A tubular furnace heater, 860 mm long, needs a casing that closes round its springy insulation. Positions are from the front end face and the bore axis; 0° is up.

- Saddles: 300 mm diameter, under the lower third.
- Insulation: 19 mm when free, to be held at 12 mm on a 137.2 mm radius.
- Live tabs already stand up to radius 183 mm at 69.5, 289.5, 570.5 and 790.5 mm.
- A ceramic spigot, 29.4 mm across × 12.4 mm along, enters round each tab. Two M3 rivet nuts (5.1 mm holes) sit 20 mm either side.
- Ceramic necks of 12 mm pass out at 177, 430 and 683 mm.
- End rings: 297.9 mm outside, with eight 3.3 mm rivet holes at 45° steps from −90°, 14 mm from each end face.
- Soft collars press on the rings' end faces.
- Load: 100 N per tab. Temperature: 250 °C. No paint or zinc.
- 300 a year.

The tabs stand 34 mm beyond the insulation, so a closed tube cannot slide on. One wrap of 0.8 mm stainless 304 can be sprung open, laid over them and strapped tight. Its 149.2 mm inside radius holds the insulation at 12 mm.

The blank is laser-cut with its openings, then rolled and polished. The last stretch is rolled to a tighter 135 mm inside radius about a shifted centre, so that it laps 20 mm over the first edge. The seam is at −90°, clear of tabs and saddles. It takes 18 rivets at 46.5 mm pitch. Holes are 3.3 mm in the inner sheet and 4 mm in the outer, to absorb rolling error. The ring rivets also get 4 mm holes.

Windows of 30 × 13 mm leave 0.3 mm round each spigot, and 13.5 mm ports leave 0.75 mm round the necks. The shell stops 2 mm short of each end face, so the rings and not its cut edges form the heater's ends.

The part in FreeCAD (millimetres):

```python
"""Shell. One wrap of sheet. Its last stretch is rolled tighter about a shifted centre, so that it laps over the first."""

import FreeCAD as App
import Part
from FreeCAD import Vector
from math import acos, asin, cos, degrees, radians, sin

SHELL_R, LENGTH, SHEET = 150, 860, 0.8
SHELL_SETBACK = 2
SEAM = -90
LAP, LAP_R, LAP_GAP = 20, 135, 0.05
RIVET_HOLE = 3.3
RIVET_FLOAT_HOLE = 4  # in all but the innermost sheet, to take up rolling and spinning errors
SEAM_RIVETS, SEAM_PITCH = 18, 46.5
RING_RIVETS, RING_RIVET_Y = 8, 14
PITCH = 11
END_TURNS, CENTRE_TURNS = 20, 27  # of the heating coil inside, at PITCH; they place the tabs and ports
TAB_INSET = 8
WINDOW, WINDOW_CORNER = (30, 13), 2
SCREW_X = 20
RIVNUT_HOLE = 5.1
PORT_D = 13.5
PORT_TURNS = 23
MIDDLE = LENGTH / 2
INSIDE_R = SHELL_R - SHEET
LAP_TOP_R = SHELL_R + LAP_GAP + SHEET
LAP_SHIFT = SHELL_R + LAP_GAP - LAP_R
LAP_RAMP = degrees(acos((INSIDE_R - LAP_R) / LAP_SHIFT))
LAP_OVER = degrees(LAP / 2 / LAP_R)
SHELL_START = SEAM - degrees(LAP / 2 / SHELL_R)
SCREW_ANGLES = [degrees(asin(x / SHELL_R)) for x in (-SCREW_X, SCREW_X)]
TURNS = 2 * END_TURNS + CENTRE_TURNS
COIL_Y = MIDDLE - TURNS * PITCH / 2
TAP_Y = COIL_Y + END_TURNS * PITCH
PORT_GAPS = [TURNS / 2 + i * PORT_TURNS for i in (-1, 0, 1)]  # in turns
TABS_Y = [COIL_Y + TAB_INSET, TAP_Y + TAB_INSET, LENGTH - TAP_Y - TAB_INSET, LENGTH - COIL_Y - TAB_INSET]
PORTS_Y = [COIL_Y + gap * PITCH for gap in PORT_GAPS]
SEAM_Y = [MIDDLE + (i - (SEAM_RIVETS - 1) / 2) * SEAM_PITCH for i in range(SEAM_RIVETS)]
RINGS_Y = [RING_RIVET_Y, LENGTH - RING_RIVET_Y]
RING_ANGLES = [SEAM + i * 360 / RING_RIVETS for i in range(RING_RIVETS)]


def polar(radius, angle, y=0):
    return Vector(radius * sin(radians(angle)), y, radius * cos(radians(angle)))


def radial(diameter, angle, y, bottom, top):
    """A drill about the bore, pointing outward from radius bottom to radius top."""
    return Part.makeCylinder(diameter / 2, top - bottom, polar(bottom, angle, y), polar(1, angle))


SCREWS = [(a, y) for a in SCREW_ANGLES for y in TABS_Y]

lap_end, ramp = SEAM + LAP_OVER, SEAM - LAP_RAMP
skins = []
ends = []
for skin in (0, SHEET):
    wrap = [polar(INSIDE_R + skin, a) for a in (SHELL_START, -SEAM, ramp)]
    lap = [polar(LAP_SHIFT, SEAM) + polar(LAP_R + skin, a) for a in (ramp, SEAM, lap_end)]
    skins.append([Part.Arc(*wrap), Part.LineSegment(wrap[-1], lap[0]), Part.Arc(*lap)])
    ends.append((wrap[0], lap[-1]))
inside, outside = skins
first, last = [Part.LineSegment(inner, outer) for inner, outer in zip(*ends)]
curves = inside + [last] + outside[::-1] + [first]
profile = Part.Face(Part.Wire([c.toShape() for c in curves]))
profile.translate(Vector(0, SHELL_SETBACK, 0))
shell = profile.extrude(Vector(0, LENGTH - 2 * SHELL_SETBACK, 0))

cutters = []
for y in TABS_Y:
    window = Part.makeBox(*WINDOW, 2 * SHELL_R, Vector(-WINDOW[0] / 2, y - WINDOW[1] / 2, 0))
    corners = [e for e in window.Edges if e.Length > max(WINDOW) + 1]
    cutters.append(window.makeFillet(WINDOW_CORNER, corners))
for y in PORTS_Y:
    cutters.append(Part.makeCylinder(PORT_D / 2, 2 * SHELL_R, Vector(0, y, 0)))
between = SHELL_R + LAP_GAP / 2
for y in SEAM_Y:
    cutters.append(radial(RIVET_HOLE, SEAM, y, LAP_TOP_R - 3 * SHEET, between))
    cutters.append(radial(RIVET_FLOAT_HOLE, SEAM, y, between, LAP_TOP_R + SHEET))
for y in RINGS_Y:
    for a in RING_ANGLES:
        cutters.append(radial(RIVET_FLOAT_HOLE, a, y, SHELL_R - 2 * SHEET, SHELL_R + 2 * SHEET))
for a, y in SCREWS:
    cutters.append(radial(RIVNUT_HOLE, a, y, SHELL_R - 2 * SHEET, SHELL_R + 2 * SHEET))

result = shell.cut(cutters)
Part.show(result)
```
